- Holds the swinging arm of a car window lifter to its base plate, for good; 50,000 a year.
- The stack, from the top: base plate, 1.5 mm with a 15 mm hole; toothed sector, 3 mm; arm, 2 mm. Sector and arm are riveted together, have 18 mm holes and turn ±50.5° on this part.
- Sideways load 1,750 N with the motor stalled, shared by sector and arm; 20,000 closings.
- The gears need the centre kept within about 0.1 mm.
- Below the arm: 4 mm of height, and 27 mm across between rivet heads. Above the plate: 15 mm.
- Greased, in a wet door.

This is a headed pin, fixed by staking, so it needs no nut that could work loose. Cold-heading steel C10C suits both the heading and the staking, and zinc protects it.

The journal is 17.8 mm, for 0.2 mm of play in the punched holes. Its pressure is 1,750 / (17.8 x 5) = 20 MPa, low enough for greased steel without a bush. It is 5.2 mm long for 5 mm of sheet. The shoulder above it stops against the plate, so staking can't clamp the joint.

A 25 mm head, 2 mm thick, carries the arm and fits between the rivets.

The stem stands 10 mm above the plate to supply metal. A hollow punch shaves it from 15 to 14.5 mm and pushes the shavings down into a ring 17.5 mm across and 1.3 mm high. About 8.5 mm of stem fills that ring.

CAD program (CadQuery, mm):

```python
"""Main pivot. Its shoulder, on z = 0, is staked against the base plate; sector and lift arm turn on its greased journal."""

import cadquery as cq

ARM_T = 2
BEARING_PLAY = 0.2
END_PLAY = 0.1
PIVOT_STEM = 14.5
PIVOT_HIGH = 10
PIVOT_EDGE = 0.8
PIVOT_D, PIVOT_SEAT, PIVOT_HEAD, PIVOT_HEAD_H, PIVOT_STAKE, PIVOT_STAKE_H = 18, 15, 25, 2, 17.5, 1.3
SECTOR_T = 3
PLATE_T = 1.5
JOURNAL = SECTOR_T + ARM_T + 2 * END_PLAY

pivot = (
    cq.Workplane("XY")
    .circle((PIVOT_D - BEARING_PLAY) / 2)
    .extrude(-JOURNAL)
    .faces("<Z")
    .workplane()
    .circle(PIVOT_HEAD / 2)
    .extrude(PIVOT_HEAD_H)
    .faces(">Z")
    .workplane()
    .circle(PIVOT_SEAT / 2)
    .extrude(PLATE_T)
    .faces(">Z")
    .workplane()
    .circle(PIVOT_STAKE / 2)
    .extrude(PIVOT_STAKE_H)  # a hollow punch shaves this ring down from the stem
    .faces(">Z")
    .workplane()
    .circle(PIVOT_STEM / 2)
    .extrude(PIVOT_HIGH - PIVOT_STAKE_H)
    .faces("<Z or >Z")
    .edges()
    .fillet(PIVOT_EDGE)
)

result = pivot
```
